Needed: 300 gears a year for the base joint of a welding robot. The gear takes the motor's drive to a hollow reducer while cables pass up its middle.

Heights are from the face of the reducer's input flange.

- Input flange: 118 mm across, pilot 72 mm and 4 high, six M6 threads 10 deep on a 104 mm circle.
- Motor pinion: module 2, 24 teeth, 103 mm from the axis, teeth from 8 to 26 mm up.
- Steadying ball bearing: bore 80, width 10, from 31 to 41 mm up. Its outer ring floats.
- A fixed tube of 60 mm passes through the middle.
- Room: 184 mm across up to 31 mm; nothing may stand above 42 mm.

At the joint's peak the gear carries 63 N m, losses included, and it turns at up to 1,160 rpm in grease, starting and stopping all day.

A centre distance of 103 mm at module 2 leaves 2 × 103 / 2 - 24 = 79 teeth, 162 mm over the tips. The peak tooth force is 63 / 0.079 = 800 N. On a 16 mm face that is about 60 MPa at the root, so wear from constant reversing decides the steel: 16MnCr5, turned from tube, hobbed and case hardened.

The teeth run from 9 to 25 mm up, 1 mm inside the pinion's at each end, so small height errors cost no contact. Below them a 118 mm foot matches the input flange. Six counterbored holes sink the M6 heads below the top face.

The 72 mm bore centres on the pilot and clears the tube by 6 mm all round. A hub leads up to a shoulder at 31 mm and the 80 mm bearing seat. Bore and seat are ground, because they set how true the teeth run.

CAD program (CadQuery, mm):

```python
"""J1 centre gear."""

import math
import cadquery as cq

CLEAR = {3: 3.4, 4: 4.5, 5: 5.5, 6: 6.6, 8: 9, 10: 11, 12: 13.5}


def polar(radius, angle):
    return radius * math.cos(math.radians(angle)), radius * math.sin(math.radians(angle))


class Gear:
    def __init__(self, module, teeth, backlash, shift=0):
        self.module = module
        self.teeth = teeth
        self.backlash = backlash
        self.shift = shift

    @property
    def pitch_r(self):
        return self.module * self.teeth / 2

    @property
    def tip_r(self):
        return self.pitch_r + (1 + self.shift) * self.module


NIP = 0.01  # added to the diameter of a ball bearing's seat, for a light press fit
J1_WHEEL = Gear(2, 79, 0.05)
J1_WHEEL_TEETH = (9, 25)
J1_WHEEL_BLANK = [(36, 0, 0.8), (59, 0, 0.5), (59, 9), (J1_WHEEL.tip_r, 9, 0.5), (J1_WHEEL.tip_r, 25, 0.5), (43, 25), (43, 31), (40 + NIP / 2, 31), (40 + NIP / 2, 41, 0.8), (36, 41, 0.5)]


def chamfered(profile):
    """The corners (r, z) of a turned section, of which those given as (r, z, c) are chamfered."""
    corners = []
    for k, (r, z, *size) in enumerate(profile):
        for other in (profile[k - 1], profile[(k + 1) % len(profile)]) if size else ():
            share = size[0] / math.dist((r, z), other[:2])
            corners.append((r + (other[0] - r) * share, z + (other[1] - z) * share))
        if not size:
            corners.append((r, z))
    return corners


def spun(profile):
    """A section (r, z) revolved about z."""
    return cq.Workplane("XZ").polyline(chamfered(profile)).close().revolve(360, (0, 0, 0), (0, 1, 0))


def flank(gear, radius):
    """Half the angle that a 20 degree involute tooth fills at that radius."""
    base, involute = gear.pitch_r * math.cos(math.radians(20)), lambda a: math.tan(a) - a
    at_pitch = ((math.pi / 2 + 2 * gear.shift * math.tan(math.radians(20))) * gear.module - gear.backlash) / (2 * gear.pitch_r)
    return math.degrees(at_pitch + involute(math.radians(20)) - involute(math.acos(min(1, base / radius))))


def tooth_gap(gear, start, end):
    """The gap that follows the tooth on +x."""
    root, top, pitch = gear.pitch_r - (1.25 - gear.shift) * gear.module, gear.tip_r + 0.2 * gear.module, 360 / gear.teeth
    radii = [root + (top - root) * (k / 6) ** 1.6 for k in range(7)]
    near = [polar(r, flank(gear, r)) for r in radii]
    far = [polar(r, pitch - flank(gear, r)) for r in reversed(radii)]
    return (
        cq.Workplane("XY", origin=(0, 0, start))
        .moveTo(*near[0])
        .spline(near[1:], includeCurrent=True)
        .lineTo(*far[0])
        .spline(far[1:], includeCurrent=True)
        .close()
        .extrude(end - start)
    )


def geared(blank, gear, start, end):
    gap = tooth_gap(gear, start, end).val()
    gaps = cq.Workplane("XY").polarArray(0, 0, 360, gear.teeth).eachpoint(lambda place: gap.moved(place))
    return spun(blank).cut(gaps)


wheel = geared(J1_WHEEL_BLANK, J1_WHEEL, *J1_WHEEL_TEETH)

result = (
    wheel.copyWorkplane(cq.Workplane("XY", origin=(0, 0, 25)))
    .polarArray(104 / 2, 0, 360, 6)
    .cboreHole(CLEAR[6], 11, 8, 25)
)
```
